A freezer's control board sits on top of the box with the mains parts. The piece between them is the box's roof and the board's floor: nothing dropped on it may fall through onto live terminals. 3,000 a year.

The box has a front and a rear wall, 168 mm wide and 317.6 mm apart inside; its sides are open. The shelf's upper face is level with the top of the front wall. The rear wall goes on upward, and a socket in it begins 18.5 mm below that face.

From the rear wall's inner face (y) and the box's middle (x, plus to the right seen from behind), in mm:

- The board stands on M3 posts, 4.2 across, at x/y -55/29.3, 73/29.3, -55/95.3, 73/95.3 and 13/83.3.
- Side plates lap onto the shelf, with 4.2 mm tapping screws at x = ±73, y = 139.8.

Plugs are pushed onto the board above y = 95 with up to 50 N.

As a barrier between mains and low voltage, the shelf is a closed sheet. Its only holes are the five of 4.2 mm for the board's posts and two of 3.2 mm for the side plates' screws, and all of them are filled in use.

Front and rear edges fold down by 13 mm. These flanges lie flat against the box's walls, where they are spot-welded, and they end 5.5 mm above the socket in the rear wall. The sheet spans the 317.6 mm between the walls and is as wide as the box, 168 mm.

Plugging in is the largest load. 50 N at the row of posts bends the 1.2 mm sheet to about 87 MPa (50 × 95 × 222 / 318 / 38 mm³), which it takes without a lasting dent. No rib is needed, so the underside stays free for wiring.

It is laser-cut from galvanised DX51D and folded twice. The zinc protects it without paint, and the posts are pressed straight into the bare sheet.

CAD program (FreeCAD, mm):

```python
"""Box shelf, drawn upside down: its upper face lies on z = 0 and its flanges point to +z.

Its x is the distance from the rear wall's inner face less 158.8, and its y is the distance from the box's middle.
The places that are drilled are the freezer's: there the box's middle is x = 464 and the rear wall's inner face y = 5.2.
"""

import FreeCAD as App
import Part
from FreeCAD import Vector

Y = Vector(0, 1, 0)
Z = Vector(0, 0, 1)
SIDES = (1, -1)


def seat(point, out, along):
    """A place on a face, with z pointing out of it."""
    return App.Placement(point, App.Rotation(along, out.cross(along), out, "ZXY"))


def grid(xs, ys):
    return [(x, y) for x in xs for y in ys]


BOX_X = 464
BOX_Y = 4
BOX_W = 168
BOX_L = 320
BOX_T = 1.2
BOX_SHELF_Z = 349
BOX_LAP = 22
BOARD = (473, 56.5)
BOARD_HOLES = [*grid((-64, 64), (-22, 44)), (4, 32)]
BOX_SHELF_AT = seat(Vector(BOX_X, BOX_Y + BOX_L / 2, BOX_SHELF_Z), Vector(0, 0, -1), Y)
BOX_SCREWS = [Vector(BOX_X + s * (BOX_W - BOX_LAP) / 2, 145, BOX_SHELF_Z + BOX_T) for s in SIDES]
BOARD_POSTS = [Vector(BOARD[0] + x, BOARD[1] + y, BOX_SHELF_Z - BOX_T) for x, y in BOARD_HOLES]
PILOT_42 = 3.2


def drill(piece, places, d, on, deep=12):
    """Holes at places of the product, in a piece that stands at on."""
    to_piece = on.inverse().toMatrix()
    holes = [Part.makeCylinder(d / 2, 2 * deep, p - Z * deep).transformed(to_piece) for p in places]
    return piece.cut(holes)


def channel(wide, high, long, t):
    """Sheet bent along y; the inside radius is one thickness."""
    x = wide / 2
    points = [(-x, high), (-x, 0), (x, 0), (x, high),
              (x - t, high), (x - t, t), (t - x, t), (t - x, high), (-x, high)]
    profile = Part.makePolygon([Vector(px, -long / 2, pz) for px, pz in points])
    sheet = Part.Face(profile).extrude(Y * long)
    for z, radius in ((t, t), (0, 2 * t)):
        bends = [e for e in sheet.Edges
                 if abs(e.CenterOfMass.y) < 1e-4 and abs(e.CenterOfMass.z - z) < 1e-4
                 and abs(e.Length - long) < 1e-4]
        sheet = sheet.makeFillet(radius, bends)
    return sheet


shelf = channel(BOX_L - 2 * BOX_T, 13, BOX_W, BOX_T)
shelf = drill(shelf, BOARD_POSTS, 4.2, BOX_SHELF_AT)
shelf = drill(shelf, BOX_SCREWS, PILOT_42, BOX_SHELF_AT)

result = shelf
Part.show(result)
```
